Design one bearing support that serves both ends of a 20 mm ball screw; 240 are needed a year.

Datum: the screw's axis.
- The foot stands on an aluminium plate 28 mm below the axis, with M6 threads 64 mm apart and 6 mm dowels 42 mm apart.
- At the driven end it holds two angular contact bearings, 32 mm outside and together 17.76 to 18 mm wide. A cap with four M4 screws on 34 x 28 mm must always clamp them.
- At the other end it holds one bearing 32 x 9 mm, free to float.
- A rubber buffer with a 25.9 mm spigot, 3 mm long, is bonded to the inner face. A carriage that runs into it pushes with about 5 kN along the screw.
- The carriage passes 28 mm above the axis, and the guide blocks leave 106 mm between them.
- Temperature 5 to 40 °C, dry.

The bearing fit and the clamped pair decide this piece. I mill it from C45 and bore the seat. Aluminium would grow about 0.01 mm more than the bearing rings over 30 K and loosen the fit.

The 32 mm seat is 17.5 mm deep, so even the narrowest pair stands 0.26 mm proud and the cap clamps it. A single 9 mm bearing has room to float in the same seat. The 5 mm floor behind has a 26 mm hole, which passes the screw and centres the buffer.

The body is 79 mm wide up to the axis, then a 49 mm crown rises 20 mm, leaving 8 mm under the carriage. Bolt heads sit on the shoulders beside the crown.

At 5 kN the support tries to tip over its 22.5 mm long foot: 5 × 28 / 11.25 = 12.4 kN, or 6.2 kN in each M6 bolt. Two dowels take the shear. Blackening is enough in dry air.

The model, in FreeCAD:

```python
"""Screw support. z runs along the screw's axis, outward from the inner face at z = 0, and y points up: here DOWN is inward and FAR is up."""

import FreeCAD as App
import Part
from FreeCAD import Vector

DOWN = (0, 0, -1)
FAR = (0, 1, 0)
G1_8 = 9.728  # pipe thread G1/8
PITCH = {2.5: 0.45, 3: 0.5, 4: 0.7, 5: 0.8, 6: 1, 8: 1.25, G1_8: 0.907}
TAP_DRILL = {2.5: 2.05, 3: 2.5, 4: 3.3, 5: 4.2, 6: 5, 8: 6.8, G1_8: 8.8}
CLEAR = {2.5: 2.9, 3: 3.4, 4: 4.5, 5: 5.5, 6: 6.6, 8: 9}
LEAD_IN = 0.5
SLIDING = 0.03


class Holes:
    """A pattern of like holes. kind: drill, ream, tap, sink (flat floor) or seat (bored, with a lead-in)."""

    def __init__(self, name, kind, d, depth, at, way=DOWN, through=False):
        self.name = name
        self.kind = kind
        self.d = d
        self.depth = depth
        self.at = at
        self.way = way
        self.through = through


def grid(xs, ys, zs):
    return [(x, y, z) for z in zs for y in ys for x in xs]


def both(half, middle=0):
    return middle - half, middle + half


BED_T = 16
SCREW_Z = 44
SCREW_RISE = SCREW_Z - BED_T
SUPPORT_L, SUPPORT_W, SUPPORT_CROWN_W, SUPPORT_BOLTS = 22.5, 79, 49, 64
SUPPORT_TOP, SUPPORT_EAR, SUPPORT_SEAT, SUPPORT_LIP_D = 20, 0, 17.5, 26
CAP_SCREWS = (34, 28)
SUPPORT_DOWELS = 42
SUPPORT_HOLES = [
    Holes("bearings 7002 and 6002", "seat", 32, SUPPORT_SEAT, [(0, 0, SUPPORT_L)]),
    Holes("screw way", "sink", SUPPORT_LIP_D, SUPPORT_L - SUPPORT_SEAT, [(0, 0, SUPPORT_L - SUPPORT_SEAT)], through=True),
    Holes("cap", "tap", 4, 8, grid(both(CAP_SCREWS[0] / 2), both(CAP_SCREWS[1] / 2), [SUPPORT_L])),
    Holes("bolts", "drill", CLEAR[6], SCREW_RISE + SUPPORT_EAR, grid(both(SUPPORT_BOLTS / 2), [-SCREW_RISE], [SUPPORT_L / 2]), FAR, True),
    Holes("dowels", "ream", 6 + SLIDING, 9, grid(both(SUPPORT_DOWELS / 2), [-SCREW_RISE], [SUPPORT_L / 2]), FAR),
]


def slab(xs, ys, zs):
    size = [abs(b - a) for a, b in (xs, ys, zs)]
    return Part.makeBox(*size, Vector(min(xs), min(ys), min(zs)))


def turned(profile):
    """Revolves a closed list of (diameter, z)."""
    points = [Vector(d / 2, 0, z) for d, z in profile]
    half = Part.Face(Part.makePolygon(points + points[:1]))
    return half.revolve(Vector(0, 0, 0), Vector(0, 0, 1), 360)


def hole_shape(kind, d, depth, through):
    wall = [(d + 2 * LEAD_IN, 0), (d, LEAD_IN), (d, depth)] if kind == "seat" else [(d, 0), (d, depth)]
    if not through and kind == "tap":
        wall += [(TAP_DRILL[d], depth), (TAP_DRILL[d], depth + 2 * PITCH[d])]
    if not through and kind == "ream":
        wall += [(d - 0.2, depth), (d - 0.2, depth + 1)]
    point = 0 if through or kind in ("sink", "seat") else 0.18 * wall[-1][0]
    return turned([(0, 0), *wall, (0, wall[-1][1] + point)])


def drill(body, *patterns):
    for holes in patterns:
        shape = hole_shape(holes.kind, holes.d, holes.depth, holes.through)
        turn = App.Rotation(Vector(0, 0, 1), Vector(*holes.way))
        for p in holes.at:
            body = body.cut(shape.transformed(App.Placement(Vector(*p), turn).toMatrix()))
    return body


def make_screw_support():
    ears = slab(both(SUPPORT_W / 2), (-SCREW_RISE, SUPPORT_EAR), (0, SUPPORT_L))
    crown = slab(both(SUPPORT_CROWN_W / 2), (SUPPORT_EAR, SUPPORT_TOP), (0, SUPPORT_L))
    return drill(ears.fuse(crown).removeSplitter(), *SUPPORT_HOLES)


result = make_screw_support()
Part.show(result)
```
